The elbow of our robot arm has an access opening on top, 96 × 96 mm, through which fitters reach plugs and screws. Please design its lid.

Measured from the centre of the opening, the machined face round it reaches 71 mm forward, 70 mm back and 64 mm to each side. Four M4 threads stand on a rectangle of 112 mm fore and aft by 100 mm across. A flat nitrile gasket, 1 mm thick, lies between and has to be squeezed evenly to 0.8 mm. The site brings splashes and dust, and people lean on the elbow while they set up. The lid comes off at service and must go back without losing its seal. We build 800 arms a year, with one lid each.

Four screws up to 112 mm apart must press a solid rubber gasket evenly, so stiffness between them decides the thickness. Bending stiffness grows with its cube: 5 mm plate is (5/2)³ = 16 times as stiff as 2 mm sheet. I use flat 5 mm aluminium 5052-H32, without ribs or folded edges. It weighs 140 × 128 × 5 mm × 2.7 g/cm³ = 240 g.

The outline is 140 × 128 mm, which covers the face but stops 1 mm short at the front. Corners are rounded 4 mm. Four plain 4.5 mm holes clear the M4 screws, 14 mm in from each edge, and leave the gasket a broad band to seal on.

Everything lies in one plane, so a laser cuts outline and holes in one setting with no tool to make. The plate is then tumbled to take off sharp edges, and painted.

The model, in CadQuery:

```python
"""Elbow top cover."""

import cadquery as cq

CLEARANCE = {3: 3.4, 4: 4.5, 5: 5.5, 6: 6.6, 8: 9, 10: 11, 12: 14}
ELBOW_R = 69
ELBOW_REAR = 72
ELBOW_NEAR = -56
ELBOW_FAR = 72
TOP_COVER, TOP_COVER_T = (ELBOW_R + ELBOW_REAR - 1, ELBOW_FAR - ELBOW_NEAR), 5

cover = (
    cq.Workplane("XY")
    .box(*TOP_COVER, TOP_COVER_T, centered=(True, True, False))
    .edges("|Z")
    .fillet(4)
    .faces(">Z")
    .workplane(origin=(0, 0, TOP_COVER_T))
    .rarray(TOP_COVER[0] - 28, TOP_COVER[1] - 28, 2, 2)
    .hole(CLEARANCE[4])
)

result = cover
```
